An open-ended toothed belt pulls a slide, and both of its ends must be held at one place. Please design the toothed half of that clamp.

The belt is HTD with 5 mm pitch, 20 mm wide; its teeth are about 3 mm wide and 2.1 high. On its back lie a spring-steel strip, 40 mm wide, and a backing plate. Both have clearance holes for M4 at the corners of a rectangle of 80 mm along the belt by 29 across. The screws enter from that side, and nobody can reach behind your part with a nut. Your part lies inside the belt loop, where the teeth of the returning run are 47 mm away.

Pull: 560 N at peak, in either direction, on top of the belt's tension. The belt must be easy to reset by one tooth. 40 a year.

Friction alone would let the belt creep, so the plate holds it by its teeth. It is 90 mm long with 18 grooves at 5 mm pitch: nine teeth for each belt end. At 560 N each tooth takes 62 N, and a ninth of the belt's tension besides. All 18 grooves are full, so to retension, one end is lifted, shortened by a tooth and laid back a groove further on.

The grooves are plain slots, 3.4 wide and 2.2 deep, milled from side to side. They clear the rounded teeth, and a straight cutter makes them without a form tool, which suits 40 plates a year.

The blank is laser-cut from 10 mm 6061-T6, 37 wide. Four M4 threads at 80 × 29 mm replace nuts. Below the grooves 7.8 mm of thread remain, nearly twice the screw's diameter. The holes' edges lie 2.5 mm outside the belt, so no cord is cut. The plate leaves most of the 47 mm to the returning run free.

The model, in build123d:

```python
"""Clamp plate. Takes the teeth of both ends of the belt. Its grooved face is z = 0; x runs along the belt from the strip's fixing on the slide, and the plate starts at x = 45."""

import math
from collections import namedtuple
from build123d import *

DOWN = (0, 0, -1)
SIDES = (-1, 1)
Belt = namedtuple("Belt", "pitch back pitch_line depth tip_r")  # depth and tip radius are the pulley's
HTD, AT10 = Belt(5, 1.5, 0.57, 2.2, 0.5), Belt(10, 2, 0.93, 2.5, 0.8)  # ISO 13050 H5M and ISO 17396 AT10
AT10_ROOT = 5.2
AT10_FLANK = 25
Run = namedtuple("Run", "belt teeth wide plane off slide axle thread clamp clamp_wide clamp_in bolts lug_bolts m")
LIGHT = Run(HTD, teeth=32, wide=20, plane=102, off=25, slide=10, axle=12, thread=(10, 1), clamp=(45, 135), clamp_wide=37, clamp_in=5, bolts=14.5, lug_bolts=14.5, m=4)  # this plate's belt
HEAVY = Run(AT10, teeth=16, wide=50, plane=118, off=48, slide=12, axle=17, thread=(16, 1.5), clamp=(45, 205), clamp_wide=75, clamp_in=25, bolts=29.5, lug_bolts=32, m=6)  # a heavier belt, whose plate is not built here
CLAMP_GROOVE = 3.4


def middle(span):
    return (span[0] + span[1]) / 2


def width(span):
    return span[1] - span[0]


def both(half):
    return (-half, half)


def facing(spot, way, across=None):
    """The place at spot whose z points that way."""
    return Plane(spot, x_dir=across, z_dir=way).location


def slab(x, y, z, r=0, mode=Mode.ADD, on=Plane.XY, taper=0):
    """A block between limits, its upright edges rounded by r."""
    with BuildSketch(on.offset(z[0])) as outline:
        with Locations((middle(x), middle(y))):
            RectangleRounded(abs(width(x)), abs(width(y)), r) if r else Rectangle(abs(width(x)), abs(width(y)))
    extrude(outline.sketch, abs(width(z)), dir=on.z_dir * math.copysign(1, width(z)), taper=taper, mode=mode)


def prism(corners, z, r=0, mode=Mode.ADD, on=Plane.XY):
    """An outline through corners, all rounded by r, from one level to another."""
    with BuildSketch(on.offset(z[0])) as outline:
        Polygon(*corners, align=None)
        if r:
            fillet(outline.vertices(), r)
    extrude(outline.sketch, width(z), dir=on.z_dir, mode=mode)


def rounds(spots, way, d, length, mode=Mode.ADD):
    """A cylinder from each spot."""
    with Locations(*[facing(spot, way) for spot in spots]):
        Cylinder(d / 2, length, align=(Align.CENTER, Align.CENTER, Align.MIN), mode=mode)


def holes(spots, way, d, depth):
    rounds(spots, way, d, depth, Mode.SUBTRACT)


def level(spots, z):
    return [(x, y, z) for x, y in spots]


CLAMP_T = {LIGHT: 10, HEAVY: 15}


def clamp_screws(run):
    return [(x, s * run.bolts) for x in (run.clamp[0] + run.clamp_in, run.clamp[1] - run.clamp_in) for s in SIDES]


def clamp_grooves(run):
    """One for every tooth that lies over the plate."""
    return [x + run.belt.pitch / 2 for x in range(*run.clamp, run.belt.pitch)]


run = LIGHT

deep, across = run.belt.depth, both(run.clamp_wide / 2)
root, flare = (CLAMP_GROOVE / 2, 0) if run.belt is HTD else (AT10_ROOT / 2, deep * math.tan(math.radians(AT10_FLANK)))
with BuildPart() as plate:
    slab(run.clamp, across, (-CLAMP_T[run], 0))
    for x in clamp_grooves(run):
        prism([(x - root, -deep), (x + root, -deep), (x + root + flare, 0), (x - root - flare, 0)], across, mode=Mode.SUBTRACT, on=Plane.XZ)
    holes(level(clamp_screws(run), 0), DOWN, run.m, CLAMP_T[run])

result = plate.part
```
